- Closes the rear of a brushless motor, holds the rear shaft bearing and carries a holding brake. Twelve a year.
- Datum: the motor housing's rear face. Housing: 132 outside, bore 115.04, six M4 threads on a 124 circle at 30, 90, 150 degrees and so on.
- Bearing 6903 (30 × 17 × 7): its inner side lies 3 mm inside the datum. The outer ring must slide, pushed by a 29.6 mm wave washer that gives 45 N when pressed to 1.5 mm.
- Winding board: ends 4.5 mm inside the datum.
- Brake: 6 N m, 87 across, three M4 screws on a 72 circle at 90, 210 and 330 degrees. Its 62 mm friction disc presses straight on this part, 8 mm outside the datum.
- Plastic cap over the brake: three M4 screws on the 124 circle at 60, 180 and 300 degrees.
- The shaft, 17 mm in the bearing and 14 mm in the brake, passes through. Dry, inside a cover.

The brake disc rubs on this part, so it is C45 steel and not aluminium. It is round throughout, so it is turned from bar, then drilled and tapped.

A 115 mm spigot, 3 mm long, centres it in the housing with 0.02 mm of radial play and stays 1.5 mm clear of the winding board. The bearing seat is bored to 30.02 mm, so that the washer can push the ring along. Its depth of 8.5 mm is the bearing's 7 plus the washer's 1.5. Behind it, a 2.5 mm web with a 26 mm hole backs the washer and lets the shaft through.

The flange is 8 mm thick, which puts the friction face where the brake needs it. Inside the spigot the disc is 11 mm thick, enough thread for the brake's M4 screws. Six 4.5 mm holes take the housing screws, and the cap's three threads lie between them.

CAD program (build123d, mm):

```python
"""End shield. z runs along the shaft toward the brake; the datum, the housing's rear face, lies at z = 54."""

import functools
import math
from build123d import *

CLEAR = {3: 3.4, 4: 4.5, 5: 5.5, 6: 6.6, 8: 9, 10: 11, 12: 13.5}  # clearance holes, ISO 273
LEAD_IN = 0.5
MOTOR_CASE_D = 132
MOTOR_CASE_L = 54
STATOR_D = 115
BEARING_D = 30
BEARING_W = 7
REAR_BEARING_Z = 51
WASHER_H = 1.5
SHIELD_T, SHIELD_PCD = 8, 124
BRAKE_Z = MOTOR_CASE_L + SHIELD_T
BRAKE_PCD = 72
WIDE_FIT = 0.06
BEARING_SEAT = BEARING_D + 0.02
END_SHIELD = [(BEARING_SEAT / 2, REAR_BEARING_Z, LEAD_IN), (STATOR_D / 2, REAR_BEARING_Z, LEAD_IN), (STATOR_D / 2, MOTOR_CASE_L), (MOTOR_CASE_D / 2 - WIDE_FIT, MOTOR_CASE_L),
              (MOTOR_CASE_D / 2 - WIDE_FIT, BRAKE_Z, LEAD_IN), (13, BRAKE_Z), (13, REAR_BEARING_Z + BEARING_W + WASHER_H), (BEARING_SEAT / 2, REAR_BEARING_Z + BEARING_W + WASHER_H)]


def chamfered(profile):
    """A turned outline with its chamfers worked in."""
    points = []
    for k, (r, z, *size) in enumerate(profile):
        for near in (profile[k - 1], profile[(k + 1) % len(profile)]) if size else ():
            share = size[0] / math.dist((r, z), near[:2])
            points.append((r + (near[0] - r) * share, z + (near[1] - z) * share))
        points += [] if size else [(r, z)]
    return points


def turned(profile):
    with BuildPart() as blank:
        with BuildSketch(Plane.XZ):
            Polygon(*chamfered(profile), align=None)
        revolve(axis=Axis.Z)
    return blank.part


@functools.cache
def make_end_shield():
    with BuildPart() as shield:
        add(turned(END_SHIELD))
        with PolarLocations(SHIELD_PCD / 2, 6, 30):
            Hole(CLEAR[4] / 2)
        with PolarLocations(SHIELD_PCD / 2, 3, 60):
            Hole(2)  # M4, cap
        with PolarLocations(BRAKE_PCD / 2, 3, 90):
            Hole(2)  # M4, brake
    return shield.part


result = make_end_shield()
```
